One insulating body has to carry both coils and the four terminals of an 8 mm stepper. Datum: the motor axis and its middle plane. Two steel yokes, 0.3 mm thick, lie back to back on that plane, each with five claws 2.3 mm high round a 4.4 mm bore, one 9° off the pins. A steel cup slides over each end: 7.4 mm inside, its bottom 3.5 mm from the plane, with five claws that enter midway between the yoke's. The cups leave a side window 5.6 × 2.6 mm. Four 0.3 mm pins stand in it, 1.1 mm apart and staggered by 0.25 mm either side of the plane, starting 3.5 mm from the axis. A flat flex tail lies across them at 4.7 mm. Each coil is 183 turns of 0.063 mm wire; its ends are wrapped on the pins and dipped in solder. 500,000 a year.

Moulding the body round yokes and pins fixes all six in one shot and saves fitting them by hand. The solder dip picks the resin: PPS with 40% glass melts at 280 °C and holds the pins against the heat that runs down them. The pot itself, near 400 °C to burn off the wire's enamel, would melt it, so the dip is short and stops 0.6 mm from the block.

The body is 7.3 mm across and 6.8 mm long, so each cup has 0.1 mm to spare at its bottom. Each winding groove starts at 5.9 mm diameter. Filled to 7.2 mm it has about 1.1 mm² of section, half of it copper. The cheeks grow from 0.45 mm at the rim to 0.9 mm at the root, so that the stiff resin can fill them.

The cups' claws slide into pockets with 0.05 mm of play. Resin fills the hollow under each yoke claw's bend; otherwise the cores that form the bore would hook there. The terminal block is 4.4 × 1.5 mm and ends at 4.7 mm as a seat for the tail. Four grooves, 0.15 mm deep, let the wire ends pass beneath it.

CAD program (CadQuery, mm):

```python
"""Bobbin. Both coil formers and the terminal block, moulded in one round the two inner yokes and the four pins."""

import math
import cadquery as cq

CAN_D = 8
SLIP = 0.1  # clearance of the pieces that only locate
CUP_L = 3.8
YOKE_T = 0.3  # cups and inner yokes
WINDOW_W = 5.6
BORE = 4.4  # across the claws
CLAWS = 5  # on each yoke: 10 poles, 20 steps of 18 degrees
POLE = 180 / CLAWS
YOKE_PHASE = POLE / 4  # turned end for end, a yoke stands half a pole from its twin
CUP_PHASE = POLE - YOKE_PHASE
CLAW_H, CLAW_ROOT, CLAW_TIP, CLAW_BEND = 2.3, 1.5, 0.25, 0.25  # as long as the centre hole's metal gives: the combs mesh by 0.8
CLAW_KNEE = YOKE_T + CLAW_BEND  # where a claw's bend ends
CLAW_FOOT = BORE / 2 + CLAW_KNEE  # where a claw's bend starts
OPENING_D = 5.9  # between the claws
YOKE_D, YOKE_FLAT = 7.36, 3.3
KEY_OUT = (WINDOW_W - SLIP) / 2  # the yokes' lugs key both cups by the window's edges
BOBBIN_BORE, BOBBIN_D, POCKET_PLAY = 4.7, 7.3, 0.05
BOBBIN_END = CUP_L - YOKE_T - SLIP
COIL_IN = 5.9
COIL_R = 0.15
CHEEK_ROOT, CHEEK_RIM = 0.9, 0.45  # the formers' cheeks thicken inward, so that glass-filled PPS fills them
BLOCK_W, BLOCK_T, BLOCK_OUT = 4.4, 2 * (YOKE_T + CHEEK_RIM), 4.7
GROOVE_W, GROOVE_DEPTH = 0.5, 0.15  # the coils' ends pass under the tail in these
PIN_D, PIN_FROM, PIN_TO = 0.3, 3.5, 6
PIN_PITCH, PIN_STAGGER = 1.1, 0.25
ANCHOR_D, ANCHOR_H = 0.45, 0.15  # the head that holds a pin in the block
PINS = [((k - 1.5) * PIN_PITCH, PIN_STAGGER * (-1) ** k) for k in range(4)]  # y, z of A+, B+, A-, B-


def claw(play=0.0):
    """One pole tooth on the +x side, bent up from a plate that lies on z = 0; with play, the room that it needs."""
    root, tip, knee = CLAW_ROOT / 2 + play, CLAW_TIP / 2 + play, CLAW_KNEE
    thickness = YOKE_T + play
    bend = (
        cq.Workplane("YZ", origin=(CLAW_FOOT, 0, 0))
        .moveTo(0, thickness / 2)
        .rect(2 * root, thickness)
        .revolve(90, (0, knee), (1, knee))
    )
    tooth = (
        cq.Workplane("YZ", origin=(BORE / 2, 0, 0))
        .polyline([(-root, knee), (root, knee), (tip, CLAW_H + play), (-tip, CLAW_H + play)])
        .close()
        .extrude(thickness)
    )
    return bend.union(tooth)


def ring(body, phase):
    """The body repeated at each claw of a yoke."""
    bodies = cq.Workplane()
    for k in range(CLAWS):
        bodies.add(body.rotate((0, 0, 0), (0, 0, 1), phase + k * 360 / CLAWS))
    return bodies


def both_phases(body):
    """The body and its twin, turned end for end."""
    return cq.Workplane().add(body).add(body.rotate((0, 0, 0), (1, 0, 0), 180))


def claw_opening(phase):
    """What is left of a yoke's centre hole once the claws stand up."""
    roots = (
        cq.Workplane()
        .polarArray(CLAW_FOOT + CLAW_ROOT / 2, phase, 360, CLAWS)
        .rect(CLAW_ROOT, CLAW_ROOT)
        .extrude(YOKE_T)
    )
    return cq.Workplane().circle(OPENING_D / 2).extrude(YOKE_T).cut(roots)


def yoke_lugs():
    """Rim of the inner yoke from one lug across the flat to the other."""
    side = [(math.sqrt(d**2 / 4 - y**2), y) for d, y in ((YOKE_D, KEY_OUT), (CAN_D, KEY_OUT), (CAN_D, BLOCK_W / 2))] + [(YOKE_FLAT, BLOCK_W / 2)]
    return [(x, -y) for x, y in side] + side[::-1]


def make_inner_yoke():
    lugs = yoke_lugs()
    return (
        cq.Workplane()
        .polyline(lugs)
        .threePointArc((-YOKE_D / 2, 0), lugs[0])
        .close()
        .extrude(YOKE_T)
        .cut(claw_opening(YOKE_PHASE))
        .union(ring(claw(), YOKE_PHASE))
    )


def coil_section():
    """Section (r, z) of the front former's groove."""
    corners = [
        (COIL_IN / 2, YOKE_T + CHEEK_ROOT),
        (BOBBIN_D / 2, YOKE_T + CHEEK_RIM),
        (BOBBIN_D / 2, BOBBIN_END - CHEEK_RIM),
        (COIL_IN / 2, BOBBIN_END - CHEEK_ROOT),
    ]
    return cq.Sketch().polygon(corners + corners[:1]).vertices("<X").fillet(COIL_R)


def make_terminal_pins():
    pins = cq.Workplane("YZ", origin=(PIN_FROM, 0, 0)).pushPoints(PINS).circle(PIN_D / 2).extrude(PIN_TO - PIN_FROM)
    anchors = cq.Workplane("YZ", origin=(PIN_FROM, 0, 0)).pushPoints(PINS).circle(ANCHOR_D / 2).extrude(ANCHOR_H)
    return pins.union(anchors)


yoke, pins, pocket = make_inner_yoke(), make_terminal_pins(), claw(POCKET_PLAY)

coil = cq.Workplane("XZ").placeSketch(coil_section()).revolve(360, (0, 0), (0, 1))
block = cq.Workplane().box(BLOCK_OUT, BLOCK_W, BLOCK_T, centered=(False, True, True))
bobbin = cq.Workplane().cylinder(2 * BOBBIN_END, BOBBIN_D / 2).cut(both_phases(coil)).union(block)

for y, z in PINS:
    groove = cq.Workplane().box(GROOVE_DEPTH, GROOVE_W, BLOCK_T + GROOVE_W - PIN_D)
    bobbin = bobbin.cut(groove.translate((BLOCK_OUT - GROOVE_DEPTH / 2, y, z + math.copysign(BLOCK_T / 2 - PIN_D / 2, z))))

bobbin = bobbin.cut(cq.Workplane().cylinder(2 * BOBBIN_END + 2, BOBBIN_BORE / 2))

# Resin fills the hollow under each claw's bend, flush with its face, so that the cores draw out past the claws.
resin = cq.Workplane(origin=(BORE / 2, 0, 0)).box(CLAW_KNEE, CLAW_ROOT, CLAW_KNEE, centered=(False, True, False))
bobbin = bobbin.union(both_phases(ring(resin, YOKE_PHASE)))

cup_pockets = ring(pocket, CUP_PHASE).rotate((0, 0, 0), (1, 0, 0), 180).translate((0, 0, CUP_L))
bobbin = bobbin.cut(both_phases(yoke)).cut(both_phases(cup_pockets)).cut(pins)

result = bobbin
```
